In a toy's gearbox, one wheel takes the motor's drive round a right angle and passes it to the next gear. Positions along its axis are from the gearbox's middle, left negative.

1. It turns on a fixed 2 mm steel pin between walls at -9 and +9 mm.
2. Motor pinion: 10 teeth, module 0.5, 6.1 mm over the tips. Its axis crosses the pin's at 0, and it covers 5.6 to 10.6 mm from the pin. It runs at 2,900 rpm and is to be slowed 3:1.
3. Next gear: 40 teeth, module 0.6, profile shift -0.3, its axis 15 mm away, toothed from -8.2 to -5.3 mm. It is to turn four times slower than this wheel.
4. Free radius: 11 mm, except where the next gear's teeth reach in.
5. Torque up to 8.4 mN m, if the motor stalls. Greased once, quiet, for the toy's life.
6. 100,000 a year.

Both ratios fix the teeth: 30 on a face that meets the motor pinion, and 10 on a spur pinion for the next gear. I make them as one piece, so no joint has to carry the torque between them. Acetal runs quietly on steel and on other gears, and moulding gives the teeth at no extra work.

The face teeth stand 1 mm high between radii of 7.3 and 8.5 mm, well inside the length of the motor pinion. Their floor lies 3.2 mm from the motor's axis, which clears the pinion's tips by 0.15 mm.

The spur teeth are 4.2 mm long and overlap the next gear at both ends. At 8.4 mN m they carry 8.4/3 = 2.8 N. A profile shift of +0.3 thickens their roots.

A hub runs on to +8.7 mm and keeps the wheel from tilting. The bore is 2.1 mm and straight for 4 mm close to the teeth; beyond that it is drafted, so that the core pins come out.

The model, in CadQuery:

```python
"""Crown gear."""

import math
import cadquery as cq

DRAFT = 0.7  # degrees on ribs, bosses and cores
MODULE = 0.6
PINION_TEETH = 10
CROWN_TEETH = 30
SHIFT = 0.3
THINNING = 0.05
GEAR_BORE = 2.1
GEAR_HUB_D = 4
GEAR_LAND = 4
CROWN_WAIST = -3.5
GEAR_LEFT, GEAR_RIGHT = -8.9, 8.7  # hub ends; the crown's thrust goes to the left
CROWN_R, CROWN_BACK, CROWN_FLOOR, CROWN_TOP = 8.8, -4.7, -3.2, -2.2
CROWN_TOOTH = [(7.3, 0.95, 0.38), (8.5, 1.45, 0.22)]  # radius, width at root and tip


def slope(run, draft=DRAFT):
    return abs(run) * math.tan(math.radians(draft))


def toothed(teeth, low, high, module=MODULE, addendum=1):
    """Involute teeth of 20 degrees, the first along +X; the pinion is shifted out."""
    pressure, pitch = math.radians(20), module * teeth / 2
    base, root, tip = pitch * math.cos(pressure), pitch - (1.25 - SHIFT) * module, pitch + (addendum + SHIFT) * module
    start = max(base, root + 0.1)
    middle = (start + tip) / 2

    def involute(a):
        return math.tan(a) - a

    def half(r):
        thickness = (math.pi / 2 + 2 * SHIFT * math.tan(pressure) - THINNING / module) / teeth
        return thickness + involute(pressure) - involute(math.acos(min(base / r, 1)))

    def spot(k, r, side):
        angle = 2 * math.pi * k / teeth + side * half(r)
        return (r * math.cos(angle), r * math.sin(angle))

    outline = cq.Workplane("XY", origin=(0, 0, low)).moveTo(*spot(0, root, -1))
    for k in range(teeth):
        if k > 0:
            outline = outline.lineTo(*spot(k, root, -1))
        outline = (
            outline.lineTo(*spot(k, start, -1))
            .threePointArc(spot(k, middle, -1), spot(k, tip, -1))
            .lineTo(*spot(k, tip, 1))
            .threePointArc(spot(k, middle, 1), spot(k, start, 1))
            .lineTo(*spot(k, root, 1))
        )
    return outline.close().extrude(high - low)


def gear_bore(left, waist):
    """Straight over a land that ends at the waist, close to the teeth; drafted beyond it, with a lead-in at each end."""
    r, land = GEAR_BORE / 2, waist - GEAR_LAND
    low, high = r + slope(land - left, 0.55), r + slope(GEAR_RIGHT - waist, 0.55)
    return (
        cq.Workplane("XZ")
        .polyline([
            (0, left), (low + 0.3, left), (low, left + 0.3), (r, land),
            (r, waist), (high, GEAR_RIGHT - 0.3), (high + 0.3, GEAR_RIGHT), (0, GEAR_RIGHT),
        ])
        .close()
        .revolve(360, (0, 0, 0), (0, 1, 0))
    )


# crown disc and drafted hub
hub_root = GEAR_HUB_D / 2 + slope(GEAR_RIGHT - CROWN_FLOOR)
crown = (
    cq.Workplane("XZ")
    .polyline([
        (0, CROWN_BACK), (CROWN_R, CROWN_BACK), (CROWN_R, CROWN_FLOOR),
        (hub_root, CROWN_FLOOR), (GEAR_HUB_D / 2, GEAR_RIGHT), (0, GEAR_RIGHT),
    ])
    .close()
    .revolve(360, (0, 0, 0), (0, 1, 0))
)

sections = [
    cq.Wire.makePolygon(
        [
            cq.Vector(r, -root / 2, CROWN_FLOOR),
            cq.Vector(r, root / 2, CROWN_FLOOR),
            cq.Vector(r, tip / 2, CROWN_TOP),
            cq.Vector(r, -tip / 2, CROWN_TOP),
        ],
        close=True,
    )
    for r, root, tip in CROWN_TOOTH
]
tooth = cq.Solid.makeLoft(sections, True)
crown_teeth = (
    cq.Workplane("XY")
    .polarArray(0, 0, 360, CROWN_TEETH)
    .eachpoint(lambda loc: tooth.moved(loc))
)

result = (
    toothed(PINION_TEETH, GEAR_LEFT, CROWN_BACK)
    .union(crown)
    .union(crown_teeth)
    .cut(gear_bore(GEAR_LEFT, CROWN_WAIST))
)
```
